A toothed belt turns the lead screw of a pipetting head, and height is so short that the belt must run level with the screw's bearing. We need the pulley for it. Heights count from the top of the bearing's inner ring, on the screw's axis.

- Inner ring: 12 across, stands on a shoulder of the screw, 9.5 across, and turns with the screw.
- Fixed housing round the bearing: 22.6 across, up to 1.2, with a 16 mm hole in its top.
- Journal: 6 mm with a flat 0.5 deep, M6 x 0.75 thread, end at 4.7. A fixed cover lies at 5.3.
- Belt: HTD 3M, 6 wide, from -5 to +1, 30 teeth. It lifts off upwards through a 31 mm hole. A fixed floor lies at -5.8.

Torque is 0.19 N m rated and 0.57 N m peak, both ways, at 3,300 rpm. The nut and pulley have to come off from above. 300 a year.

The belt has to run round the housing, so the pulley becomes a bell: a toothed rim hanging from a thin roof, with a small hub on the inner ring.

Thirty HTD 3M teeth give 27.9 over the tips and 25.3 at the groove floors. A 23.2 bore clears the housing by 0.3 and leaves a 1 mm wall under the grooves. The teeth are 7 wide, 0.5 more than the belt at each edge. There are no flanges, so the belt lifts off upwards.

The hub is only 1.7 thick, in a recess 12.2 across, so a 3 mm locknut ends at 4.7, under the cover. The D-bore places the pulley, but its flat is short; friction should carry the torque. It goes from the hub into the inner ring, and from the ring into the screw's shoulder, which has the shorter lever. A clamp of 1 kN gives 0.15 x 1,000 x 3.88 mm = 0.58 N m there, barely the 0.57 peak. So the nut is tightened to 1.5 kN, which gives 0.87 N m and takes about 0.2 x 1,500 x 6 mm = 1.8 N m on the nut.

Milled 6061, anodised: light to spin, and no tool at this volume.

The model, in CadQuery:

```python
"""Screw pulley. Its D-bore sits on the journal's flat; the locknut clamps its hub and the bearing's inner ring."""

import math
import cadquery as cq

PLAY = 0.1
JOURNAL_D = 6
INNER_RING_D = 12
CAP_BORE = 16
BELT_PITCH = 3
BELT_LINE = 0.38
SCREW_TEETH = 30
GROOVE_R, GROOVE_DEPTH, GROOVE_FLANK, TOOTH_TIP_R = 0.9, 1.3, 14, 0.25
SCREW_PULLEY_D = SCREW_TEETH * BELT_PITCH / math.pi - 2 * BELT_LINE
HOUSING_D, HOUSING_LIP, BELL_GAP = 22.6, 1.2, 0.3
PULLEY_W = 7
PULLEY_BORE = JOURNAL_D + 0.02
PULLEY_HUB_L = 1.7
PULLEY_RECESS_D = 12.2
BELL_BORE, BELL_HUB_D, BELL_ROOF, BELL_ROOF_D, BELL_ROOF_T = HOUSING_D + 2 * BELL_GAP, CAP_BORE - 2 * BELL_GAP, HOUSING_LIP + BELL_GAP, 25.2, 1.3
SHAFT_FLAT = 0.5


def section(*points):
    """Half the section of a round piece, as (diameter, z)."""
    return cq.Workplane("XZ").polyline([(d / 2, z) for d, z in points]).close()


def teeth(d, count, width):
    """HTD grooves: a round floor, flared flanks and rounded tips."""
    flank = math.radians(GROOVE_FLANK)
    root = -GROOVE_R * math.sin(flank), GROOVE_R * math.cos(flank)
    rim = root[0] + GROOVE_DEPTH * math.cos(flank), root[1] + GROOVE_DEPTH * math.sin(flank)
    groove = (
        cq.Workplane("XY")
        .moveTo(root[0], -root[1])
        .lineTo(rim[0], -rim[1])
        .lineTo(*rim)
        .lineTo(*root)
        .threePointArc((-GROOVE_R, 0), (root[0], -root[1]))
        .close()
        .extrude(width)
        .val()
    )
    grooves = (
        cq.Workplane("XY")
        .polarArray(d / 2 - GROOVE_DEPTH + GROOVE_R, 0, 360, count)
        .eachpoint(lambda loc: groove.moved(loc), True)
    )
    return (
        cq.Workplane("XY")
        .circle(d / 2)
        .extrude(width)
        .cut(grooves)
        .edges("|Z")
        .filter(lambda e: math.hypot(e.Center().x, e.Center().y) > d / 2 - PLAY)
        .fillet(TOOTH_TIP_R)
    )


def d_bore(d, flat):
    """The section of a bore for a shaft whose flat lies that far from its axis."""
    y = math.sqrt((d / 2) ** 2 - flat ** 2)
    return cq.Workplane("XY").moveTo(flat, -y).threePointArc((-d / 2, 0), (flat, y)).close()


crown = BELL_ROOF + BELL_ROOF_T
rim = (
    teeth(SCREW_PULLEY_D, SCREW_TEETH, PULLEY_W)
    .cut(cq.Workplane("XY").circle(BELL_BORE / 2).extrude(PULLEY_W))
    .translate((0, 0, BELL_ROOF - PULLEY_W))
)
bell = section(
    (0, 0), (INNER_RING_D, 0), (INNER_RING_D, BELL_GAP), (BELL_HUB_D, BELL_GAP), (BELL_HUB_D, BELL_ROOF), (BELL_ROOF_D, BELL_ROOF), (BELL_ROOF_D, crown),
    (PULLEY_RECESS_D, crown), (PULLEY_RECESS_D, PULLEY_HUB_L), (0, PULLEY_HUB_L),
).revolve(360, (0, 0, 0), (0, 1, 0))
bore = d_bore(PULLEY_BORE, PULLEY_BORE / 2 - SHAFT_FLAT).extrude(PULLEY_HUB_L)

result = rim.union(bell).cut(bore)
```
